- Ties the two carbon tubes of a leg-drive frame together, and carries a leg cuff, a valve block and a circuit board. Two are used on each frame, 124 mm apart.
- Datum: midway between the tubes; y along the line through them, x toward the board.
- Tubes: 10 mm outside, at y = ±36 mm, bonded.
- A turnbuckle runs through the middle. Its sleeve, 9 mm thick, turns in the lower bracket's hole, and its 6 mm rod stands in the upper one's.
- Cuff: two M4 screws from the −x side, at y = ±13.5 mm, on a face at x = −7 mm.
- Board: one M3 screw from the +x side at y = 8.5 mm, on a face at x = 7 mm.
- Valve block: lies on a face at y = 33 mm and starts at x = 8 mm. One M4 screw from below enters it at x = 19.3 mm.
- Load: the cuff presses fore and aft with up to 150 N on the pair.
- 40 a year.

Everything lies in one outline, so the bracket is milled from 12 mm 6061 and then drilled from the sides. The bar is 14 mm wide, which puts the cuff and board faces where they're needed and leaves 1.95 mm beside each 10.1 mm tube hole, or 1.65 mm where the valve block's relief bites into the bar. The tubes pass right through and are bonded over the full 12 mm.

A 10 mm hole clears the turnbuckle by 0.5 mm all round. The cuff and board threads go through the bar, so there is no blind tapping.

For the valve block an arm 7 mm thick reaches out to x = 24 mm, with a 4.5 mm hole for its screw. A cutter can't leave a sharp inside corner there, so a small relief is cut where the block's edge comes to lie. The 150 N is light for these sections.

The model, in build123d:

```python
"""Bracket. The origin lies 38 mm toward +x from the brief's datum, at half the thickness, so the tubes stand at x = -38."""

from build123d import *

CLEAR = {2: 2.4, 3: 3.4, 4: 4.5, 5: 5.5, 6: 6.6, 8: 8.5}
LEAD_IN = 0.5
STRUT_X = -38
STRUT_Y = 36
STRUT_SEAT = 10.1  # bond line for epoxy
BRACKET_T = 12
BRACKET_W = 14
BRACKET_HOLE = 10
BRACKET_ARM, BRACKET_ARM_END, CUFF_SCREW, BOARD_SCREW = (26, 33), -14, 13.5, 8.5
LAND_LINE = -18.7
HIGH = (Align.CENTER, Align.CENTER, Align.MAX)
X, Y, Z = Vector(1, 0, 0), Vector(0, 1, 0), Vector(0, 0, 1)


def mouths(points, out):
    """Hole mouths at the points, on a face that looks along out."""
    return Locations(*[Plane(Vector(*p), z_dir=out) for p in points])


def at_height(points, z):
    return [(x, y, z) for x, y in points]


def drilled(d, depth, point=False):
    Cylinder(d / 2, depth, align=HIGH, mode=Mode.SUBTRACT)
    if point:
        with Locations((0, 0, -depth)):
            Cone(0, d / 2, 0.3 * d, align=HIGH, mode=Mode.SUBTRACT)


def coned(d, across):
    Cone(d / 2, across / 2, (across - d) / 2, align=HIGH, mode=Mode.SUBTRACT)


def seat(d, depth):
    drilled(d, depth)
    coned(d, d + 2 * LEAD_IN)


def corners(sketch, keep):
    return [v for v in sketch.vertices() if keep(v.X, v.Y)]


def bar_outline(width):
    with BuildSketch() as outline:
        SlotCenterToCenter(2 * STRUT_Y, width, rotation=90)
    return outline.sketch


STRUTS = [(STRUT_X, s * STRUT_Y) for s in (-1, 1)]


def bracket_outline():
    with BuildSketch() as outline:
        with Locations((STRUT_X, 0)):
            add(bar_outline(BRACKET_W))
        with Locations((STRUT_X, BRACKET_ARM[0])):
            Rectangle(BRACKET_ARM_END - STRUT_X, BRACKET_ARM[1] - BRACKET_ARM[0], align=Align.MIN)
        fillet(corners(outline, lambda x, y: abs(y - BRACKET_ARM[0]) < 0.1 and x < BRACKET_ARM_END - 1), 1.7)
        with Locations((STRUT_X + BRACKET_W / 2 + 1.2, BRACKET_ARM[1] + 1.2)):
            Circle(1.7, mode=Mode.SUBTRACT)  # relief for the valve block's edge
    return outline.sketch


CUFF_TAPS = [(STRUT_X - BRACKET_W / 2, s * CUFF_SCREW, 0) for s in (-1, 1)]
BOARD_TAP = (STRUT_X + BRACKET_W / 2, BOARD_SCREW, 0)
MANIFOLD_BOLT = (LAND_LINE, BRACKET_ARM[1], 0)

with BuildPart() as bracket:
    extrude(bracket_outline(), BRACKET_T / 2, both=True)
    with mouths(at_height(STRUTS, BRACKET_T / 2), Z):
        seat(STRUT_SEAT, BRACKET_T)
    with mouths([(STRUT_X, 0, BRACKET_T / 2)], Z):
        drilled(BRACKET_HOLE, BRACKET_T)
    with mouths(CUFF_TAPS, -X):
        drilled(4, BRACKET_W)
    with mouths([BOARD_TAP], X):
        drilled(3, BRACKET_W)
    with mouths([MANIFOLD_BOLT], Y):
        drilled(CLEAR[4], BRACKET_ARM[1] - BRACKET_ARM[0])

result = bracket.part
```
